Please design the fixed pivot under a butterfly valve's disc. Measure down from the pipe's axis. The disc's bush, 18 mm bore, lies at 50 to 70. Next comes a rubber liner, 70 to 80, whose 17.4 mm hole should grip the shaft. From 80 the iron body has a 20 mm bore, which needs a backup seal at 98. The bore widens in a 60 degree cone to 22 mm at 114 and ends at 130, flush with the outside.

The pivot goes in from below and must stop at the right depth. A 6 mm cross pin at 120 keeps it in; the fitter has to turn the pivot to line up the holes, and pull it out again for service.

The disc loads it sideways with 9.3 kN in the pressure test. It stands in water. Quantity: 6,000 a year.

The load acts at the middle of the disc's bush, 20 mm from where the iron begins. That gives 9.3 kN × 20 mm / 568 mm³, about 330 MPa on the 18 mm journal. Stainless 420, tempered to 600 MPa yield, holds it and resists the water.

It is an 80 mm turned pin. The journal is 18 mm where the bush and the rubber need it and 20 mm in the iron. A 21.7 mm head with a 60 degree shoulder lands in the body's cone, which sets the depth to within about 0.3 mm without a separate stop.

A groove 16 mm across takes a 2.5 mm O-ring, squeezed 20 per cent in the 20 mm bore. The leading end and the step are tapered over 2 mm, to spare the rubber, the bush and the O-ring.

The cross hole is 6 mm. An M6 thread in the outer end takes a puller, which serves to push the pivot in, turn it and draw it out.

The part in FreeCAD (millimetres):

```python
"""Lower shaft, drawn from its outer end: z = 0 lies 130 mm below the pipe's axis, and z runs up towards it."""

import FreeCAD as App
import Part
from FreeCAD import Vector
from math import radians, tan

BOSS_Z = -130
PIN_D = 6
PIN_Z = -120
RELIEF_L = 6
FUNNEL = 60
SPIGOT_Z = 80
SHAFT_D = 20
JOURNAL_D = 18
PLAY = 0.05
LOWER_L = 80
LEAD_L, LEAD = 2, 0.8  # lead-in for the seals
BUTT_D, PULLER_L = 21.7, 10.5  # the lower shaft's head stops in the boss's cone, and is tapped M6 for a puller
GROOVE_D = 16
GROOVE_W = 3.3
LOWER_RING_Z = -98
M6 = 6
RAMP = tan(radians(FUNNEL / 2))
BUTT_L = PIN_Z - BOSS_Z + RELIEF_L
LOWER_STEP = -SPIGOT_Z - BOSS_Z
LOWER_OUTLINE = [(BUTT_D - 2 * LEAD, 0), (BUTT_D, LEAD), (BUTT_D, BUTT_L), (SHAFT_D, BUTT_L + (BUTT_D - SHAFT_D) / 2 / RAMP),
                 (SHAFT_D, LOWER_STEP - LEAD_L), (JOURNAL_D, LOWER_STEP), (JOURNAL_D, LOWER_L - LEAD_L), (JOURNAL_D - 2 * LEAD, LOWER_L)]
LOWER_GROOVES = [(LOWER_RING_Z - BOSS_Z, GROOVE_W)]
Y, Z = Vector(0, 1, 0), Vector(0, 0, 1)


def turned_shaft(outline, grooves):
    """The running play comes off each diameter."""
    points = [Vector(0, 0, 0), *[Vector((d - PLAY) / 2, 0, z) for d, z in outline], Vector(0, 0, outline[-1][1])]
    profile = Part.Face(Part.makePolygon(points + points[:1]))
    shaft = profile.revolve(Vector(0, 0, 0), Z, 360)
    for z, width in grooves:
        base = Vector(0, 0, z - width / 2)
        ring = Part.makeCylinder(SHAFT_D, width, base).cut(Part.makeCylinder(GROOVE_D / 2, width, base))
        shaft = shaft.cut(ring)
    return shaft


# both holes are turned about their axes to keep their seams off the points where their walls touch
pin_hole = Part.makeCylinder(PIN_D / 2, 2 * BUTT_D, Vector(0, -BUTT_D, PIN_Z - BOSS_Z), Y)
pin_hole = pin_hole.rotated(Vector(0, 0, PIN_Z - BOSS_Z), Y, -90)
puller_hole = Part.makeCylinder(M6 / 2, PULLER_L).rotated(Vector(0, 0, 0), Z, 90)

result = turned_shaft(LOWER_OUTLINE, LOWER_GROOVES).cut(pin_hole).cut(puller_hole)
Part.show(result)
```
